This frame carries the CD mechanism in a car radio. Datum: x from the middle, y from the front, z from the underside. It stands on a board at z 5.0, on M2 screws from below at x ±40, y 54.5 and 131.5. Four dampers with 6 mm necks sit on a floor at z 17.5, at x -32 and 44, y 70.5 and 117.5. A 3 mm hinge rod crosses at y 146, z 40.5; a disc guide is screwed on at x ±64, y 24, z 45.5. A spring pulls with 10 N from z 45 at x -62.5, y 92; another, 7 mm wide, pushes with 8.5 N on the floor at x 59.4, y 118.5. On the left a 2 mm stud takes 7 N at y 50.8, z 39.7. On the right a switch, pressed from above by an arm that swings down on the hinge rod, is held by a 2 mm rivet at y 104.9, z 22.1 and a 1.5 mm peg at y 104.9, z 26.0. Moving parts fill x -68.6 to 69.0; other cams turn beyond ±71.2. A 14.5 mm radius cam at x -63.7 to -60.9 descends to y 51.7, z 25.8. Make 100,000 a year.

The walls have only 2.2 mm between the moving parts and the outer cams on the right, so they must be thin and accurate. I stamp the frame in one piece from 1.21 mm galvanised steel in a progressive die; the walls take x 69.5 to 70.7. That thickness also carries M2 threads in collars drawn 0.8 mm out of the sheet, which saves nuts.

The floor runs only from y 62 to 124, under the dampers. The walls run on from y 16 to 150 to reach disc guide and hinge. Four legs bend down from the floor's ends to feet on the board, so the deck's screws clamp the board as well.

A notch 3 mm deep in the floor's front edge clears the descending cam, which reaches y 63.6 at floor level. The pulling spring hooks into a tab bent in from the left wall. The pushing spring sits over a drawn collar, 5.4 mm across, that stops it from sliding.

CAD program (FreeCAD, mm):

```python
"""Deck frame."""

from math import cos, radians, sin
import FreeCAD as App
import Part
from FreeCAD import Vector

X, Y, Z = Vector(1, 0, 0), Vector(0, 1, 0), Vector(0, 0, 1)
SIDES = (-1, 1)


def polar(r, angle):
    return Vector(r * cos(radians(angle)), r * sin(radians(angle)), 0)


def turned(point, pivot, angle):
    arm, c, s = point - pivot, cos(radians(angle)), sin(radians(angle))
    return pivot + Vector(arm.x * c - arm.y * s, arm.x * s + arm.y * c, 0)


T_CASE = 0.91
T = 1.21
M2 = 2
NECK_H = 0.8
RUN = 0.15
EMBOSS_H = 2.5
SEAT_Z = T_CASE + EMBOSS_H
DECK_X = 40
DECK_YS = (54.5, 131.5)
DISC_X = 6
MAIN_T = 1.6
MAIN_Z = SEAT_Z + MAIN_T
MODULE = 0.5
WHEEL_TEETH = 30
PINION_TEETH = 14
LOAD_TEETH = 56
STAGE = MODULE * (WHEEL_TEETH + PINION_TEETH) / 2
COLLAR = 0.5
IDLER_W = 4.7
WHEEL_W = 2.5
GEAR_HUB = 8.6
SHAFT_D = 3
SWITCH_HOLE = 7.5
SWITCH_PEG = 3.6
PEG_D = 1.5
SWITCH_PRESS = 0.8
TAIL_D = 2
DISC_D = 120
SPINDLE_Y = 78.5
DECK_FRONT, DECK_BACK, DECK_Z, WALL_X, LEDGE_Z = 62, 124, 17.5, 69.5, 45.5
DAMPERS = [(s * 38, y) for s in SIDES for y in (-8, 39)]
CHEEK = DISC_D / 2 + 1
ARM_LOW = 32
ARM_DROP = 5
GEAR_X = DISC_X - CHEEK - T
HINGE_AT = Vector(146, 40.5, 0)
ROLLER_AT = Vector(24, 36.5, 0)
IDLER_WAY = -30
LOAD_WAY = 10
IDLER_AT = ROLLER_AT + polar(STAGE, IDLER_WAY)
LOAD_AT = IDLER_AT + polar(MODULE * (LOAD_TEETH + PINION_TEETH) / 2, LOAD_WAY)
SNAIL_R = 4
SNAIL_GAP = 0.7
THRUST_AT = LOAD_AT + Y * (SNAIL_R + SNAIL_GAP + TAIL_D / 2)
MESH_X = GEAR_X - COLLAR - (GEAR_HUB - IDLER_W - WHEEL_W)
GUIDE_X = 64
SPRING_X = -62.5
SPRING_Y = 92
BALANCE_AT = (59.4, 118.5)
NECK_D = 4.2
NECK_L = 1.3
PLAY_Y = 104
CHEEK_LAG = 0.4  # over the switch, the arm's sprung right side drops so much less than its left
PLAY_SWITCH = (turned(Vector(PLAY_Y, ARM_LOW, 0), HINGE_AT, ARM_DROP) + Y * (SWITCH_PRESS + CHEEK_LAG), 90)


def edge_at(shape, point):
    """The edge whose middle is nearest to point."""
    return min(shape.Edges, key=lambda e: e.CenterOfMass.distanceToPoint(point))


def bend(t, corner, a, b, length):
    """A square bend in sheet t. corner: the middle of its outer corner; a, b: the ways that its legs run from there."""
    axis = a.cross(b)
    centre = corner + (a + b) * (2 * t) - axis * (length / 2)
    mid = (a + b) * (t * cos(radians(45)))
    a1, a2 = centre - a * t, centre - a * (2 * t)
    b1, b2 = centre - b * t, centre - b * (2 * t)
    outline = Part.Wire([
        Part.LineSegment(a1, a2).toShape(),
        Part.Arc(a2, centre - mid * 2, b2).toShape(),
        Part.LineSegment(b2, b1).toShape(),
        Part.Arc(b1, centre - mid, a1).toShape(),
    ])
    return Part.Face(outline).extrude(axis * length)


def flange(t, corner, a, b, length, reach, r=1):
    """A bend and its leg along b, which ends at reach from the corner with corners of radius r."""
    side = a.cross(b) * (length / 2)
    near, far = corner + b * (2 * t), corner + b * reach
    outline = Part.makePolygon([near - side, far - side, far + side, near + side, near - side])
    leg = Part.Face(outline).extrude(a * t)
    if r:
        leg = leg.makeFillet(r, [edge_at(leg, far + side * s + a * (t / 2)) for s in SIDES])
    return bend(t, corner, a, b, length).fuse(leg)


def necks(body, d, points, z, height):
    """Holes in collars that are drawn out of the sheet's face at z."""
    collars = [Part.makeCylinder((d + T) / 2, abs(height), Vector(x, y, z), Z * height) for x, y in points]
    holes = [Part.makeCylinder(d / 2, 4, Vector(x, y, z - 2)) for x, y in points]
    return body.fuse(collars).cut(holes)


def tapped_necks(body, points, z, way):
    """M2 threads in collars that are drawn out of the sheet's face at z."""
    return necks(body, M2, points, z, way * NECK_H)


def spring_neck(body, z, way):
    """A collar, drawn out of the sheet's face at z, that seats an end of the balance spring."""
    return necks(body, NECK_D, [BALANCE_AT], z, way * NECK_L)


def switch_holes(tip, way):
    """Each position switch is held by a rivet and a peg."""
    return [(d, tip - polar(back, way)) for d, back in ((TAIL_D, SWITCH_HOLE), (PEG_D + 0.1, SWITCH_PEG))]


def opening(x, y, length, width, z, r):
    """A cutter through the sheet above z, centred on x, y, with upright edges of radius r."""
    box = Part.makeBox(length, width, T, Vector(x - length / 2, y - width / 2, z))
    return box.makeFillet(r, [e for e in box.Edges if abs(e.tangentAt(e.FirstParameter).z) > 0.9])


under, half, ledge = DECK_Z - T, WALL_X - T, (ROLLER_AT.x - 8, ROLLER_AT.x + 8)
middle = (DECK_FRONT + DECK_BACK) / 2

window = opening(DISC_X, middle, 52, DECK_BACK - DECK_FRONT - 20, under, 3)
# clears the lowered loading cam
notch = opening(MESH_X - 3.5, DECK_FRONT, 7, 6, under, 1)
damper_holes = [Part.makeCylinder(3, T, Vector(DISC_X + x, SPINDLE_Y + y, under)) for x, y in DAMPERS]
frame = Part.makeBox(2 * half, DECK_BACK - DECK_FRONT, T, Vector(-half, DECK_FRONT, under))
frame = frame.cut([window, notch] + damper_holes)

for s in SIDES:
    top = LEDGE_Z - 2 * T
    inward = X * -s
    frame = frame.fuse(bend(T, Vector(s * (WALL_X + T), middle, under), inward, Z, DECK_BACK - DECK_FRONT))

    # a corner is (y, z) or (y, z, radius)
    corners = [
        (ledge[0], top), (ledge[0], 33, 2), (50, 30, 3), (DECK_FRONT, 25, 3),
        (DECK_FRONT, DECK_Z + T), (DECK_BACK, DECK_Z + T), (DECK_BACK, 28, 3),
        (HINGE_AT.x + 4.5, 36, 2), (HINGE_AT.x + 4.5, 45, 3), (DECK_BACK, 45, 3), (DECK_BACK - 6, top, 3),
    ]
    outline = Part.makePolygon([Vector(s * WALL_X, c[0], c[1]) for c in corners + corners[:1]])
    wall = Part.Face(outline).extrude(X * (s * T))
    for y, z, r in [c for c in corners if len(c) == 3]:
        wall = wall.makeFillet(r, [edge_at(wall, Vector(s * (WALL_X + T / 2), y, z))])
    holes = [(SHAFT_D + RUN, HINGE_AT)]
    if s < 0:
        holes.append((TAIL_D, THRUST_AT))
    else:
        holes += switch_holes(*PLAY_SWITCH)
    for d, at in holes:
        wall = wall.cut(Part.makeCylinder(d / 2, T, Vector(s * WALL_X, at.x, at.y), X * s))
    frame = frame.fuse(wall)

    frame = frame.fuse(
        flange(T, Vector(s * (WALL_X + T), ROLLER_AT.x, LEDGE_Z), Z * -1, inward, ledge[1] - ledge[0], 10)
    )
    frame = tapped_necks(frame, [(s * GUIDE_X, ROLLER_AT.x)], LEDGE_Z - T, -1)
    for edge, way in ((DECK_FRONT - 2 * T, Y * -1), (DECK_BACK + 2 * T, Y)):
        frame = frame.fuse(
            flange(T, Vector(s * DECK_X, edge, DECK_Z), way * -1, Z * -1, 10, DECK_Z - MAIN_Z - 2 * T, 0)
        )
        frame = frame.fuse(flange(T, Vector(s * DECK_X, edge, MAIN_Z) - way * T, Z, way, 10, 10))
    frame = tapped_necks(frame, [(s * DECK_X, y) for y in DECK_YS], MAIN_Z + T, 1)

frame = frame.fuse(flange(T, Vector(-WALL_X - T, SPRING_Y, LEDGE_Z), Z * -1, X, 7, 11))
frame = frame.cut(Part.makeCylinder(1, 2, Vector(SPRING_X, SPRING_Y, LEDGE_Z - 2)))
frame = spring_neck(frame, DECK_Z, 1)

result = frame.removeSplitter()
Part.show(result)
```
